This is the middle body of a sealed 7.5 kW servo motor. It holds the stator, joins the two end shields and gives off much of some 480 W of heat. Distances z run back from the motor's mounting face, on the shaft axis.

- Front shield: face at z = 20. Rear shield: face at z = 221. Each has a 164.96 mm spigot, 7 mm long, with an O-ring.
- Eight M8 screws per end at (±79, ±47) and (±47, ±79), reaching up to 19.5 mm in.
- Stator: 164.9 mm diameter, z = 42 to 192, inserted from the front; 96 N m peak.
- M12 mounting screws at (±70.7, ±70.7) are tightened from behind and need 12 mm of radius.
- On top, 90 mm above the axis, stands a 41 mm square connector pedestal centred at z = 197. Its four M3 screws on a 31.8 mm square reach 5.6 mm in. Leads pass a bush for a 16 mm hole at z = 203.5; an M4 earth screw sits at z = 185.
- Coolant must stay out. 3,000 a year.

Both ends need the same threads and the same spigot bore, so one constant section does the job: a sawn length of 6063 extrusion, 201 mm long, machined from both ends.

The extruded bore is 162 mm. Boring it to 165 from the front as far as z = 192 leaves a 1.5 mm shoulder that stops the stator. The 0.1 mm of play takes adhesive. Bonded at 150 °C, the aluminium shrinks more than the steel and keeps the joint pressed.

Eight ports run the full length at 6.8 mm, the core size of M8, and are tapped 22 mm deep at each end. They lie outside the spigot bore, so they can't leak into the motor.

The corners are cut back to a web 13 mm from each mounting screw's centre, with about 4.5 mm of wall left, 4 mm at the bore's lead-in. The M3 holes are blind, threaded 6.4 mm deep, so water can't follow the screws in. Each face also has two 4 mm grooves and fluted bands.

The part in CadQuery (millimetres):

```python
"""Housing."""

import math
import cadquery as cq

LEAD_IN = 0.5
PITCH = {3: 0.5, 4: 0.7, 5: 0.8, 6: 1.0, 8: 1.25}


def square_of(pitch):
    return [(sx * pitch / 2, sy * pitch / 2) for sx, sy in ((1, 1), (-1, 1), (-1, -1), (1, -1))]


def turned_by(degrees, points):
    c, s = math.cos(math.radians(degrees)), math.sin(math.radians(degrees))
    return [(x * c - y * s, x * s + y * c) for x, y in points]


FRAME = 180
FLANGE_T = 20
TIE_NEAR, TIE_FAR = 47, 79
TIE_HOLES = [p for k in range(4) for p in turned_by(90 * k, [(TIE_FAR, TIE_NEAR), (TIE_NEAR, TIE_FAR)])]
HOUSING_END, HOUSING_SHOULDER, HOUSING_WEB = 221, 56.5, 66.5
GROOVE_X, GROOVE_W, GROOVE_DEPTH = 35, 4, 5
FLUTE_PITCH, FLUTE_DEPTH, FACE_FLUTES, SIDE_FLUTES = 1.6, 0.35, 10, 12
EXTRUDED_BORE, STATOR_SEAT = 162, 165
TIE_THREAD = 22
SPIGOT_L = 7
LEAD_HOLE_D = 16
LEAD_HOLE_Z = 203.5
EARTH_Z = 185
STACK_Z = 42
STACK_L = 150
STACK_END = STACK_Z + STACK_L
PEDESTAL_Z = 197
PEDESTAL_THREAD = 6.4  # blind
POWER_SOCKET = (41, 31.8, 34.9, 20.5)  # MIL-DTL-5015 size 22


def holes(spots, diameter, start, end, plane="XY"):
    """Round cutters from start to end above the plane."""
    return cq.Workplane(plane).workplane(offset=start).pushPoints(spots).circle(diameter / 2).extrude(end - start)


def tap_drill_depth(size, thread):
    return thread + 2 * PITCH[size]


TOP = cq.Plane((0, 0, 0), (-1, 0, 0), (0, 1, 0))  # seen from above the motor: -x, z, and heights along y


def cross_section(eighth):
    """The housing's kind of outline, from its corners between the top's middle and the diagonal."""
    quarter = [*eighth, *[(y, x) for x, y in reversed(eighth)]]
    return [p for k in range(4) for p in turned_by(-90 * k, quarter)]


def flute(start, count):
    return [(start + FLUTE_PITCH * k / 2, FLUTE_DEPTH * (k % 2)) for k in range(2 * count + 1)]


def housing_outline():
    top, left, right = FRAME / 2, GROOVE_X - GROOVE_W / 2, GROOVE_X + GROOVE_W / 2
    return cross_section([
        (left, top), (left, top - GROOVE_DEPTH), (right, top - GROOVE_DEPTH), (right, top),
        *[(x, top - depth) for x, depth in flute(right + 1.6, FACE_FLUTES)],
        (HOUSING_SHOULDER - 0.8, top), (HOUSING_SHOULDER, top - 0.8),
        *[(HOUSING_SHOULDER - depth, top - y) for y, depth in flute(2.4, SIDE_FLUTES)],
        (HOUSING_SHOULDER, HOUSING_WEB)])


REAR_SEAT_Z = HOUSING_END - SPIGOT_L - 0.5
HOUSING_FRONT_BORE = [(STATOR_SEAT / 2 + LEAD_IN, FLANGE_T), (STATOR_SEAT / 2, FLANGE_T + 1.4), (STATOR_SEAT / 2, STACK_END), (EXTRUDED_BORE / 2, STACK_END)]
HOUSING_REAR_BORE = [(STATOR_SEAT / 2 + LEAD_IN, HOUSING_END), (STATOR_SEAT / 2, HOUSING_END - 1.4), (STATOR_SEAT / 2, REAR_SEAT_Z), (EXTRUDED_BORE / 2, REAR_SEAT_Z)]
PEDESTAL_HOLES = [(x, PEDESTAL_Z + z) for x, z in square_of(POWER_SOCKET[1])]

bore = (
    cq.Workplane("XZ")
    .polyline([(0, FLANGE_T), *HOUSING_FRONT_BORE, *reversed(HOUSING_REAR_BORE), (0, HOUSING_END)])
    .close()
    .revolve(360, (0, 0), (0, 1))
)

housing = (
    cq.Workplane("XY")
    .workplane(offset=FLANGE_T)
    .polyline(housing_outline())
    .close()
    .extrude(HOUSING_END - FLANGE_T)
    .cut(bore)
    .cut(holes(TIE_HOLES, 6.8, FLANGE_T, HOUSING_END))  # screw ports, at the core size of M8
    .cut(holes(TIE_HOLES, 8, FLANGE_T, FLANGE_T + TIE_THREAD))
    .cut(holes(TIE_HOLES, 8, HOUSING_END, HOUSING_END - TIE_THREAD))
    .cut(holes([(0, LEAD_HOLE_Z)], LEAD_HOLE_D, FRAME / 2, 70, TOP))
    .cut(holes([(0, EARTH_Z)], 4, FRAME / 2, 70, TOP))
    # tapped holes, with the core drill running on below the thread
    .cut(holes(PEDESTAL_HOLES, 3, FRAME / 2, FRAME / 2 - PEDESTAL_THREAD, TOP))
    .cut(holes(PEDESTAL_HOLES, 3 - PITCH[3], FRAME / 2, FRAME / 2 - tap_drill_depth(3, PEDESTAL_THREAD), TOP))
)

result = housing
```
